This part fixes the folding arm of a TV mount to masonry or solid timber with 8 mm lag screws and 16 mm washers. Measured from the wall and the part's centre, two arm ends turn on one upright axis 20 mm out, centred 50.5 mm above and below. Each end is 32.2 mm high, needs 0.4 mm of free play, and turns on an 8 mm pin held above and below it; a screw in the pin then draws the play shut. The arms are 20 mm wide and swing 92° to each side. Each pin support takes up to 750 N in any level direction, and the whole part 93 N m. It may cover 100 x 240 mm of a dry indoor wall, and 100,000 are needed a year.

The pins need four supports in line, and the volume suits a progressive die, so all four are ears bent out of one sheet of 3 mm mild steel. Each pair leaves a gap of 32.6 mm.

The bends of a pair start 35.6 mm apart. An ear takes 30.5 mm of flat sheet, which leaves a 5.1 mm bridge to the next bend and limits how far the ear can reach. It has 6 mm of metal ahead of its 8 mm hole: 750 N / (2 × 6 × 3 mm²) = 21 MPa. The holes are reamed in line after bending.

Two embossed ribs stiffen the 88 x 214 mm plate beside the windows. They stand 7 mm from the wall, and the arms pass 1.8 mm above them at 92°. Two 8.5 mm holes at the top take the pull, and a level slot at the foot lets the plate be turned plumb before it is tightened. The top holes are 38 mm apart and have 0.5 mm of play on their screws, which allows 0.75° of turn each way, so these two screws must stand level within 0.5 mm.

The part in CadQuery (millimetres):

```python
"""Wall plate."""

from math import pi, radians, tan

import cadquery as cq

THICK, THICK_R, THICK_GAP = 3, 3, 3.1
THICK_OUT = THICK + THICK_R
K_FACTOR = 0.38
THICK_BEND = pi / 2 * (THICK_R + K_FACTOR * THICK)  # flat length of a square bend
CLAMP_PLAY = 0.4  # in each pair of ears: the powder coat on their facing sides takes 0.16, and the pin's screw draws the rest shut
TUBE_H = 30
TUBE_PITCH = 101
PIVOT_HOLE = 8
CAP_WALL = 1.1
CAP_H = TUBE_H + 2 * CAP_WALL
FORK_GAP = CAP_H + CLAMP_PLAY
WALL_PIVOT = 20
EAR_TAPER = 10
EAR_TIP = PIVOT_HOLE / 2 + 2 * THICK  # two thicknesses of metal stand ahead of the pin
WALL_W, WALL_H, WALL_R = 88, 214, 12
LAG_HOLE = 8.5  # for 8 mm lag screws with 16 mm washers
LAG_X, LAG_Z, FOOT_Z, FOOT_L, MID_X, MID_L = 19, 97, -91, 19, 19.5, 19
RIB_X, RIB_W, RIB_L, RIB_H = 33.5, 4, 154, 4
EAR_W, EAR_R = 36, 16
EAR_ROOTS = [(TUBE_PITCH + FORK_GAP) / 2 + THICK_OUT, (TUBE_PITCH - FORK_GAP) / 2 + THICK_R]  # where the bends begin


def outline(corners):
    """A polygon from (x, y) and rounded (x, y, radius) corners."""
    shape = cq.Sketch().polygon([c[:2] for c in corners + corners[:1]])
    for x, y, radius in (c for c in corners if len(c) == 3):
        shape = shape.vertices(cq.selectors.NearestToPointSelector((x, y, 0))).fillet(radius).reset()
    return shape


def both_sides(half):
    """Corners on the +x side, followed by their mirror images."""
    return half + [(-x, *rest) for x, *rest in reversed(half)]


def ear(width, radius, pivot, start):
    """One side of a tapered ear, from the end of its bend (at start) to its tip."""
    length = pivot + EAR_TIP - THICK_OUT
    return [(width / 2, start), (width / 2 - length * tan(radians(EAR_TAPER)), start + length, radius)]


EAR_RELIEF = [(EAR_W / 2, -THICK_GAP / 2, 1.5), (EAR_W / 2 + THICK_GAP, -THICK_GAP / 2, 1.5), (EAR_W / 2 + THICK_GAP, THICK_BEND, 1.5)]
EAR_WINDOW = both_sides([(EAR_W / 2, 0), *EAR_RELIEF, *ear(EAR_W, EAR_R, WALL_PIVOT, THICK_BEND)])


def make_ear(width, radius, pivot):
    """A pivot ear, bent toward +y from a sheet that lies on y = 0 and ends at z = 0."""
    diagonal = 0.5**0.5
    bend = (
        cq.Workplane("YZ", origin=(0, THICK_OUT, 0))
        .moveTo(-THICK_OUT, 0)
        .threePointArc((-THICK_OUT * diagonal, THICK_OUT * diagonal), (0, THICK_OUT))
        .lineTo(0, THICK_R)
        .threePointArc((-THICK_R * diagonal, THICK_R * diagonal), (-THICK_R, 0))
        .close()
        .extrude(width / 2, both=True)
    )
    tab = (
        cq.Workplane("XY", origin=(0, 0, THICK_R))
        .placeSketch(outline(both_sides(ear(width, radius, pivot, THICK_OUT))))
        .extrude(THICK)
        .pushPoints([(0, pivot)])
        .circle(PIVOT_HOLE / 2)
        .cutBlind(THICK)
    )
    return bend.union(tab)


# Two stiffening ribs, embossed from behind
ribs = (
    cq.Workplane("XZ")
    .rarray(2 * RIB_X, 1, 2, 1)
    .slot2D(RIB_L + 2 * RIB_H, RIB_W + 2 * RIB_H, 90)
    .extrude(RIB_H, taper=45)
)
plate = (
    cq.Workplane("XZ")
    .rect(WALL_W, WALL_H)
    .extrude(THICK)
    .edges("|Y")
    .fillet(WALL_R)
    .union(ribs.translate((0, -THICK, 0)))
    .cut(ribs)
    .faces("<Y")
    .edges()
    .fillet(RIB_W / 3)
)

holes = (
    cq.Workplane("XZ")
    .pushPoints([(-LAG_X, LAG_Z), (LAG_X, LAG_Z)])
    .circle(LAG_HOLE / 2)
    .pushPoints([(0, FOOT_Z)])
    .slot2D(FOOT_L, LAG_HOLE)
    .rarray(2 * MID_X, 1, 2, 1)
    .slot2D(MID_L, LAG_HOLE, 90)
    .extrude(THICK)
)
plate = plate.cut(holes)

window = cq.Workplane("XZ").placeSketch(outline(EAR_WINDOW)).extrude(THICK)
wall_ear = make_ear(EAR_W, EAR_R, WALL_PIVOT).rotate((0, 0, 0), (0, 0, 1), 180)
for turn in (0, 180):
    for root in EAR_ROOTS:
        plate = plate.cut(window.translate((0, 0, -root)).rotate((0, 0, 0), (0, 1, 0), turn))
        plate = plate.union(wall_ear.translate((0, 0, -root)).rotate((0, 0, 0), (0, 1, 0), turn))

result = plate
```
